- Function: carry a belt idler and let the user set the belt's tension with one hand tool.
- Datum: the idler's centre, in the belt's plane. The idler is 18 mm across its flanges, has a 3 mm bore, and its inner race is 9 mm long.
- A fixed wall stands 14 mm behind the datum. The belt's two strands run back through it, 6 to 7.5 mm either side of centre.
- The wall carries two lugs with a 22 mm gap between them, centred on the belt's plane. An M5 bolt passes through both, 15 mm to one side of the datum and parallel to the idler's axle. Each lug is 11 mm wide at the bolt and begins 9.5 mm from the datum. To the other side the wall reaches at least 18 mm.
- Belt pull on the idler: up to 170 N toward the wall, held for years.
- At least 1 mm of idler movement is wanted for setting.
- Three positions in each machine, 300 pieces a year; indoor use.

With a pivot already at one side, the simplest adjuster is a lever: the arm swings on the M5 bolt, and a screw on the other side pushes it off the wall. I put that M3 x 30 screw 14.5 mm from the idler. It then carries 170 x 15 / 29.5 = 86 N, about half the belt's pull. Its lock nut sits in a pocket at the back, so the setting holds and the plastic carries no thread. With the screw's tip on the wall, 3 mm of thread remains, which moves the idler 1.5 mm.

The idler runs in a 9.4 mm slot on an M3 axle held by another lock nut. Above and below it stand walls 9.3 mm thick and 24 mm deep. Bending there is 86 x 14.5 = 1,250 N mm, less than 1 MPa, which PETG bears for years with little creep. Printed on its front face, the arm has its layers along that bending stress.

The part in CadQuery (millimetres):

```python
"""Tension arm. Its origin is the idler's centre; it swings on the bolt at +x, and the screw at -x pushes it off the wall."""

import math

import cadquery as cq

IDLER_RACE = 9
ARM_PIVOT = 15
ARM_SCREW = -14.5
ARM_HALF = 14
ARM_BACK = 11
ARM_PLAY = 0.2
LUG_IN = 11
CLEAR = {3: 3.4, 5: 5.5}
HEAD_ROOM = {3: 6.4}
NUT = {3: (5.5, 2.4)}  # ISO 4032: across flats, height
LOCK_NUT_H = 4  # ISO 10511 M3


def nut_pocket(size, plane, depth):
    corners = (NUT[size][0] + 0.3) / math.cos(math.pi / 6)
    return cq.Workplane(plane).polygon(6, corners).extrude(depth)


body = (
    cq.Workplane("XY")
    .moveTo(-22, -13)
    .lineTo(8.5, -13)
    .lineTo(8.5, ARM_BACK)
    .lineTo(-22, ARM_BACK)
    .close()
    .extrude(ARM_HALF, both=True)
    .edges("|Z and <X and <Y")
    .fillet(4)
    .edges("|Z and ((>X and <Y) or (<X and >Y))")
    .fillet(2)
    .faces("<Z or >Z")
    .edges()
    .chamfer(1)
)

lug = (
    cq.Workplane("XY")
    .polyline([(6, -13), (13, -13), (ARM_PIVOT + 6, -5), (ARM_PIVOT + 6, 6), (11, ARM_BACK), (6, ARM_BACK)])
    .close()
    .extrude(LUG_IN - ARM_PLAY, both=True)
    .edges("|Z and >X")
    .fillet(5)
    .edges(cq.selectors.NearestToPointSelector((13, -13, 0)))
    .fillet(3)
)

idler_slot = (
    cq.Workplane("XY")
    .box(2 * 9.6, 13 + ARM_BACK, IDLER_RACE + 2 * ARM_PLAY)
    .translate((0, (ARM_BACK - 13) / 2, 0))
)

arm = (
    body.union(lug)
    .cut(idler_slot)
    .faces(">Z")
    .workplane(origin=(0, 0, 0))
    .cboreHole(CLEAR[3], HEAD_ROOM[3], 3)
    .pushPoints([(ARM_PIVOT, 0)])
    .hole(CLEAR[5])
)
arm = arm.cut(nut_pocket(3, cq.Plane((0, 0, -ARM_HALF), (1, 0, 0), (0, 0, 1)), LOCK_NUT_H + 1))

screw_hole = cq.Workplane("XZ", origin=(ARM_SCREW, ARM_BACK, 0)).circle(CLEAR[3] / 2).extrude(13 + ARM_BACK)
arm = arm.cut(screw_hole)
arm = arm.cut(nut_pocket(3, cq.Plane((ARM_SCREW, ARM_BACK, 0), (0, 0, 1), (0, -1, 0)), LOCK_NUT_H))

result = arm
```
